- Floor of a robot's battery box; the pack must come out with it.
- Datum: box centre line, z up; box outside x = −45 to 57, y = ±32.5.
- Box rim at z = −22; cavity x = −42.6 to 48.6, y = ±30.1. M3 inserts in the rim at (52.4, ±28) and (−40.5, ±21.5), the rear pair in bosses 8 mm square and 6.6 high.
- Also in the cavity: the switch's housing, x = −42.6 to −24, y = 25.5 to 30.1, down to the rim; the switch, x = −40.4 to −27.6, which reaches inward past the housing and down to z = −15; and the circuit board's fuse, x = −27.7 to −23.9, z = −8.5 to 2.5, which stands out to y = −10.2.
- Pack: 69 × 38 × 35.5 mm, 165 g, possibly 2 mm longer or wider. It lies against the front and +y walls.
- Foam: a pad 64 × 28 × 6 mm below the pack, another above; 3 mm cushions behind it and on its inner side. The pads press with 20 N.
- A circuit board hangs in guides at y = −28 to −26.4, x = −38 to 28, lower edge z = −19. It must not drop, and its face must lie open when the lid is off.
- Room: nothing below z = −28.
- Dry rubble; five a year.

With the pack's bay on the lid instead of in the box, the circuit board's face is free once both are out. The box is opened lid up: lid down, the board would lose its prop and slide out of its guides. So that the pack doesn't stay behind in the box, its lower pad is glued to the lid, and the pack is stuck to the pad with double-sided tape, a strip 60 × 6 mm under each of the two lower cells. The pack's 1.6 N on 720 mm² of tape is 2.2 kPa, little for tape or foam. The foam may tear when an old pack is peeled off; the new one then needs a new pad. The lid is ABS, printed flat with the bay's walls up, so it needs no supports.

The plate is 3 mm thick, enough to sink the M3 heads in 6.8 mm countersinks. The bay's inner wall is 20 mm high and 2.4 mm thick. Behind the pack stands a stop of the same height, with a buttress that runs back between the rear bosses. Wall and stop leave 3 mm for the cushions, which yield to an oversize pack.

The pads' 20 N would bow a bare plate. The long wall and a rib 8 mm high on the pad's other side stiffen it, and both also locate the lid in the box with 0.3 mm play: the wall and its low run-on at front and rear, the rib toward +y. Toward −y only the countersunk screws hold it. A low prop, 40 mm long, ends 0.2 mm under the circuit board's edge and keeps it up in its guides.

The model, in CadQuery:

```python
"""Tail lid. The tail's floor. It keeps the power board up in its guides, and carries the battery's bay, so that the board's face lies open when lid and pack are out."""

import cadquery as cq

M3_CLEAR = 3.4
WALL = 2.4
PLAY = 0.3
LAYER = 0.2
COLLAR_EDGE = 0.6
PCB_T = 1.6
TAIL_FRONT = 57
TAIL_REAR = -45
TAIL_W = 65
TAIL_H = 50
TAIL_R = 3
LID_T = 3
TAIL_FRONT_T = 8.4
LID_SCREWS = [(52.4, 28), (52.4, -28), (-40.5, 21.5), (-40.5, -21.5)]
LID_BOSS_H = 6.6
LID_SINK = 6.8
CELL_D, PACK_WRAP, PACK_L = 18.6, 0.4, 69
BAY_H, BAY_RIB_H, BAY_STOP, BAY_BUTTRESS = 20, 8, (0, 24), (13, 17)  # the bay stands on the lid: height of walls and ribs, y of the stop behind the pack and of its buttress
CUSHION_T = 3
POWER_AT = (-5, -28, 1)
POWER_SIZE = (66, 40)
PROP_L = 40
RIB_T = 2
LID_TOP = -TAIL_H / 2 + LID_T
PACK_W = 2 * (CELL_D + PACK_WRAP)
BAY_X, BAY_Y = TAIL_FRONT - TAIL_FRONT_T - PACK_L - CUSHION_T, TAIL_W / 2 - WALL - PACK_W - CUSHION_T


def block(xs, ys, zs):
    """A box between two values of each coordinate."""
    (x0, x1), (y0, y1), (z0, z1) = xs, ys, zs
    return cq.Workplane("XY", origin=(x0, y0, z0)).box(x1 - x0, y1 - y0, z1 - z0, centered=False)


def around(centre, width):
    return centre - width / 2, centre + width / 2


px, py, pz = POWER_AT
front, side = TAIL_FRONT - TAIL_FRONT_T - PLAY, TAIL_W / 2 - WALL - PLAY
lid = (
    cq.Workplane("XY", origin=((TAIL_FRONT + TAIL_REAR) / 2, 0, -TAIL_H / 2))
    .rect(TAIL_FRONT - TAIL_REAR, TAIL_W)
    .extrude(LID_T)
    .edges("|Z")
    .fillet(TAIL_R)
    .faces("<Z")
    .edges()
    .chamfer(COLLAR_EDGE)
)
# The lower pad is glued to the plate and the pack taped to the pad, so that it comes out with the lid; the box is opened lid up
# The bay's wall and a rib on each side of the pad locate the lid, and take the pads' push to the screws
lid = (
    lid.union(block((BAY_X + CUSHION_T / 2, front), (BAY_Y - WALL, BAY_Y), (LID_TOP, LID_TOP + BAY_H)))
    .union(block((BAY_X - WALL, BAY_X), BAY_STOP, (LID_TOP, LID_TOP + BAY_H)))
    .faces(">Z")
    .edges()
    .chamfer(COLLAR_EDGE)
)
lid = (
    lid.union(block((TAIL_REAR + WALL + PLAY, front), (BAY_Y - WALL, BAY_Y), (LID_TOP, LID_TOP + LID_T)))
    .union(block((BAY_X, front), (side - RIB_T, side), (LID_TOP, LID_TOP + BAY_RIB_H)))
    .union(block((TAIL_REAR + WALL + PLAY, BAY_X), BAY_BUTTRESS, (LID_TOP, LID_TOP + LID_BOSS_H)))
    .union(block(around(px, PROP_L), around(py + PCB_T / 2, 2 * PCB_T), (LID_TOP, pz - POWER_SIZE[1] / 2 - LAYER)))
)
lid = (
    lid.faces("<Z")
    .workplane(origin=(0, 0, -TAIL_H / 2))
    .pushPoints(LID_SCREWS)
    .cskHole(M3_CLEAR, LID_SINK, 90)
)

result = lid
```
